The drive sprocket of a small robot's track comes in two halves, and this is the one nearer the chassis. From the side plate's face, it slides onto a 7 mm stub with flats 5 mm apart, against a shoulder at 19 mm; the stub ends at 29.6 mm. Its teeth work in a row of windows in the acetal track, from 15.9 to 19.3 mm, against 3 mm round bars at 7.6 mm pitch, and a bridge crosses each window 2.1 mm above the hinge line. The other half has 20 teeth and meets this one at 30 mm with a 21.4 mm hub and ten spokes, 2.2 mm wide there; both sets of teeth must stay in phase. The track wraps only 30° and pulls up to 38 N, at 0.93 N m. The yearly need is 6,000.

With about two bars engaged at a time, the track must not climb out. The 20 teeth have straight flanks at 12°, roughly the friction angle of acetal on ABS, so the pull doesn't push the bars outward. They reach a radius of 25.9 mm, and the bridges pass at 26.1 mm. The ring is 2.2 mm thick, which leaves 0.6 mm on each side in the windows.

The half is moulded in ABS as a trumpet, open toward the chassis so that a plain core forms its inside and the flatted bore. The bore tapers 0.6° to release. Web and boss walls are about 1.6 mm, but the boss is 2.4 to 2.7 mm thick behind the bore's flats.

On the outer face a collar 3 mm high is cut by ten notches with 0.1 mm of play on each side of a spoke's foot. Notches that followed the spokes' taper would narrow from 2.4 mm at the foot to 2.25 mm at the collar's top, and catch the mould's tongues by 0.075 mm on each side. So the notches open outward at 1° instead, from 2.4 mm at the foot to 2.5 mm at the top, and the spokes bear on them at the foot. Ten spokes on 20 teeth means each step is two whole teeth, so the halves are in phase whichever way they go together.

CAD program (CadQuery, mm):

```python
"""Inner sprocket."""

import math
import cadquery as cq

SHOULDER_Z = 19
STUB_D = 7
STUB_FLATS = 5
EDGE = 0.4
PITCH = 7.6
TRACK_W = 42.5
TRACK_Z = 5.5
WINDOW = (10.4, 13.8)
TEETH, SPOKES = 20, 10
PITCH_R = PITCH / 2 / math.sin(math.pi / TEETH)
ROOT_R, TOOTH_W = 22.75, 3.9  # the width is on the pitch circle
FLANK = 12
INNER_TIP_R, INNER_TIP_ROUND = 25.9, 0.9  # the same flanks, so that both rings share the pull; the tips clear the links' bridges
RING_T = 2.2
BEAD_R = 19.8
OUTER_RING_Z = TRACK_Z + TRACK_W - RING_T
INNER_RING_Z = TRACK_Z + sum(WINDOW) / 2 - RING_T / 2
RIVET_R = 21
RIVET_D = 1.3
BAND_R = 22.2
SPLIT_Z, WAIST_R, LUG_H = 30, 12.4, 3
HUB_R = 10.7
SPOKE_W = (2.2, 1.3)  # at the waist, at the ring
WALL, FIT, DRAFT = 1.6, 0.1, 1


def lean(depth, angle=DRAFT):
    """How far a drafted wall leans over that depth."""
    return depth * math.tan(math.radians(angle))


def tooth_ring(tip_r, tip_round):
    tooth = (
        cq.Workplane("XY", origin=(0, 0, INNER_RING_Z))
        .polyline([(r, side * (TOOTH_W / 2 - lean(r - PITCH_R, FLANK))) for r, side in ((BAND_R, -1), (tip_r, -1), (tip_r, 1), (BAND_R, 1))])
        .close()
        .extrude(RING_T)
        .edges("|Z").edges(">X").fillet(tip_round)
    )
    teeth = cq.Workplane("XY").polarArray(0, 0, 360, TEETH).eachpoint(lambda loc: tooth.val().moved(loc))
    return (
        cq.Workplane("XY", origin=(0, 0, INNER_RING_Z))
        .circle(ROOT_R)
        .circle(BEAD_R)
        .extrude(RING_T)
        .union(teeth)
    )


def stub_sketch(play=0.0):
    """The coupling's driving end: round, with two flats."""
    return cq.Sketch().circle(STUB_D / 2 + play).rect(STUB_FLATS + 2 * play, 2 * STUB_D, mode="i")


SPOKE_PHASE = 180 / TEETH
RING_FACE_Z = OUTER_RING_Z + RING_T


def spoke_notch():
    """A spoke's notch seen along the radius: it opens outward, so that the mould's tongue draws out."""
    root = SPOKE_W[0] / 2 + FIT
    top = root + lean(RING_FACE_Z - SPLIT_Z)
    return (
        cq.Workplane("YZ", origin=(HUB_R - WALL, 0, 0))
        .polyline([(-root, SPLIT_Z), (root, SPLIT_Z), (top, RING_FACE_Z), (-top, RING_FACE_Z)])
        .close()
        .extrude(ROOT_R - HUB_R)
    )


face, web = INNER_RING_Z + RING_T, SPLIT_Z - WALL
boss = STUB_D / 2 + WALL
notch = spoke_notch()
notches = cq.Workplane("XY").polarArray(0, SPOKE_PHASE, 360, SPOKES).eachpoint(lambda loc: notch.val().moved(loc))
rivets = (
    cq.Workplane("XY", origin=(0, 0, face))
    .polarArray(RIVET_R, 0, 360, TEETH)
    .circle(RIVET_D / 2)
    .extrude(EDGE)
)
socket = (
    cq.Workplane("XY", origin=(0, 0, SHOULDER_Z))
    .placeSketch(stub_sketch(FIT / 2 + lean(SPLIT_Z - SHOULDER_Z, 0.6)))
    .extrude(SPLIT_Z - SHOULDER_Z, taper=0.6)
)

# trumpet, web, boss and the collar that pilots the outer half
sprocket = (
    cq.Workplane("XZ")
    .moveTo(BEAD_R, face)
    .threePointArc((14.6, 23.2), (WAIST_R + 0.1, SPLIT_Z))
    .lineTo(WAIST_R, SPLIT_Z + LUG_H)
    .lineTo(HUB_R + FIT + EDGE, SPLIT_Z + LUG_H)
    .lineTo(HUB_R + FIT, SPLIT_Z + LUG_H - EDGE)
    .lineTo(HUB_R + FIT, SPLIT_Z)
    .lineTo(0, SPLIT_Z)
    .lineTo(0, SHOULDER_Z)
    .lineTo(boss, SHOULDER_Z)
    .lineTo(boss + lean(web - SHOULDER_Z), web)
    .lineTo(WAIST_R - WALL + 0.3, web)
    .threePointArc((13.4, 22.1), (BEAD_R - 0.5, INNER_RING_Z))
    .lineTo(RIVET_R, INNER_RING_Z)
    .lineTo(RIVET_R, face)
    .close()
    .revolve(360, (0, 0, 0), (0, 1, 0))
    .union(tooth_ring(INNER_TIP_R, INNER_TIP_ROUND))
    .union(rivets)
    .cut(notches)
    .cut(socket)
)
shoulder = sprocket.faces(cq.selectors.NearestToPointSelector((0, 0, SHOULDER_Z))).val()
sprocket = sprocket.newObject(shoulder.innerWires()[0].Edges()).chamfer(EDGE)

result = sprocket
```
